The lower front edge of a small lunar rover's body meets stones first and needs a guard, which must also hold the foot of the removable front wall. Measured from the corner where the wall's face meets the floor's underside, the body is 296 mm wide and the wall 4 mm thick, its lower edge 1.5 mm up. A sill behind the wall has six M2.5 threads 30 mm up, at 12, 87 and 111 mm either side of the middle. Cleats cover the outer 26 mm of the wall on each side from 33 mm up, and a blanket starts under the floor 27 mm back. Two are needed a year, for vacuum and abrasive dust.

The part has to cover an edge and reach six screws, so I make it an angle from one sheet: laser cut, bent once and anodised. 5052-H32 at 1.5 mm takes an inside radius of one thickness, and the wall's raised lower edge leaves room for that bend.

The foot runs 25 mm back under the floor, short of the blanket. In front, a full-width face up to the screws would run into the cleats. I keep the plain strip 20 mm high and raise three teeth to 38 mm, each about 42 mm wide at its top and holding two screws 24 mm apart. The outer teeth pass the cleats with more than a millimetre to spare. The strip's upper corners are chamfered by 7 mm, and the corners of the teeth are rounded by 4.

The 2.9 mm holes let the M2.5 screws clamp strip and wall to the sill together. Nothing fixes the foot, so the strip pulls off forward once six screws are out.

The model, in CadQuery:

```python
"""Nose strip. Wraps the lower front edge; drawn about the corner of the body."""

import math

import cadquery as cq

SIDES = (-1, 1)
CLEAR = {2: 2.4, 2.5: 2.9, 3: 3.4, 4: 4.5, 5: 5.5}  # ISO 273 medium clearance holes
HALF_W = 148
BELLY = 117
STRIP_T, STRIP_TOP, STRIP_FOOT, TOOTH_TOP, TOOTH_W, TOOTH_XS, STRIP_Z = 1.5, 137, 25, 155, 42, (-99, 0, 99), 147
STRIP_XS = [x + side * 12 for x in TOOTH_XS for side in SIDES]


def folded_strip():
    """An angle of sheet, bent with an inner radius of one thickness."""
    t, height = STRIP_T, TOOTH_TOP - BELLY
    return (
        cq.Workplane("YZ")
        .polyline([(STRIP_FOOT, 0), (0, 0), (0, height), (-t, height), (-t, -t), (STRIP_FOOT, -t)])
        .close()
        .extrude(HALF_W, both=True)
        .edges(cq.selectors.NearestToPointSelector((0, 0, 0)))
        .fillet(t)
        .edges(cq.selectors.NearestToPointSelector((0, -t, -t)))
        .fillet(2 * t)
    )


def nose_strip_face():
    top, tooth = STRIP_TOP - BELLY, TOOTH_TOP - BELLY
    foot = (TOOTH_W + 4) / 2
    tip = foot - (tooth - top) / math.tan(math.radians(84))
    outline = [(-HALF_W, -STRIP_T), (HALF_W, -STRIP_T), (HALF_W, top - 7), (HALF_W - 7, top)]
    for x in reversed(TOOTH_XS):
        outline += [(x + foot, top), (x + tip, tooth), (x - tip, tooth), (x - foot, top)]
    outline += [(7 - HALF_W, top), (-HALF_W, top - 7)]

    front = cq.Workplane("XZ", origin=(0, -STRIP_T, 0))
    holes = (
        front.pushPoints([(x, STRIP_Z - BELLY) for x in STRIP_XS])
        .circle(CLEAR[2.5] / 2)
        .extrude(-2 * STRIP_FOOT)
    )
    return (
        front.polyline(outline)
        .close()
        .extrude(-2 * STRIP_FOOT)
        .edges("|Y")
        .filter(lambda e: e.Center().z > top - 1)
        .fillet(4)
        .cut(holes)
    )


result = folded_strip().intersect(nose_strip_face())
```
